- Three of these stand around a lidar and carry a plate above it. Six are needed a year.
- Datum: the lidar's axis. The lidar is 103.3 mm in diameter and 72 mm high, and looks out all round.
- The plates below and above it, 4 and 6 mm thick, are 72 mm apart. Both have 4.5 mm holes at 58 mm radius for the stays.
- Each stay should hide less than 10° of the lidar's view.
- Load: about 1 kg of antenna and camera on the upper plate. Allow 30 N sideways in all, from rough ground.
- Must come apart for a change of lidar. Outdoor damp.

Shadow limits the diameter and the lidar's body limits the room. An 8 mm rod at 58 mm radius hides 2 × asin(4/58) = 8°, and passes the lidar with 2.3 mm to spare.

It is faced to 73 mm, so both plates sit parallel on its ends. Stays of 72 mm, the lidar's own height, would leave no gap: a lidar that is 0.1 mm taller would bear the upper plate and be squeezed by the screws. The extra millimetre holds that plate 1 mm clear of the lidar. The upper plate's designer is asked to set it, with all that it carries, 73 mm above the lower one, where the brief has 72 mm; its shape stays the same. Each end has an M4 thread 10 mm deep, which an M4 × 12 screw through a 4 or 6 mm plate doesn't bottom in. The thread is half the rod's diameter and leaves 2 mm of wall.

Bending is small. Each stay takes 10 N, over half its height 10 × 36.5 = 365 N mm, or about 8 MPa at the tapped end. 6061 is ample, light at the top of a mast, and stands the damp without a coating.

The model, in build123d:

```python
"""Lidar stay. Origin at mid-length on the stay's own axis, which stands 58 mm from the lidar's."""

from build123d import *

LIDAR_H = 72
STAY_L = LIDAR_H + 1  # holds the upper plate clear of the lidar
STAY_D = 8


def outline(*corners, plane=Plane.XY):
    """A face through corners (x, y) or (x, y, radius)."""
    with BuildSketch(plane) as sketch:
        points = [c[:2] for c in corners]
        clockwise = sum(a[0] * b[1] - a[1] * b[0] for a, b in zip(points, points[1:] + points[:1])) < 0
        Polygon(*(points[::-1] if clockwise else points), align=None)
        for x, y, radius in (c for c in corners if len(c) == 3):
            fillet(sketch.vertices().sort_by_distance((x, y, 0))[0], radius)
    return sketch.sketch


def turn(*corners, plane=Plane.XZ, axis=Axis.Z, mode=Mode.ADD):
    """Revolves a profile of (radius, height) corners."""
    revolve(outline(*corners, plane=plane), axis, mode=mode)


STAY_TAP, STAY_DRILL = 10, 14

half = [(STAY_D / 2, STAY_L / 2 - 0.3), (STAY_D / 2 - 0.3, STAY_L / 2), (2, STAY_L / 2), (2, STAY_L / 2 - STAY_TAP),
        (1.65, STAY_L / 2 - STAY_TAP), (1.65, STAY_L / 2 - STAY_DRILL), (0, STAY_L / 2 - STAY_DRILL - 1)]
with BuildPart() as part:
    turn(*half, *((r, -z) for r, z in reversed(half)))

result = part.part
```
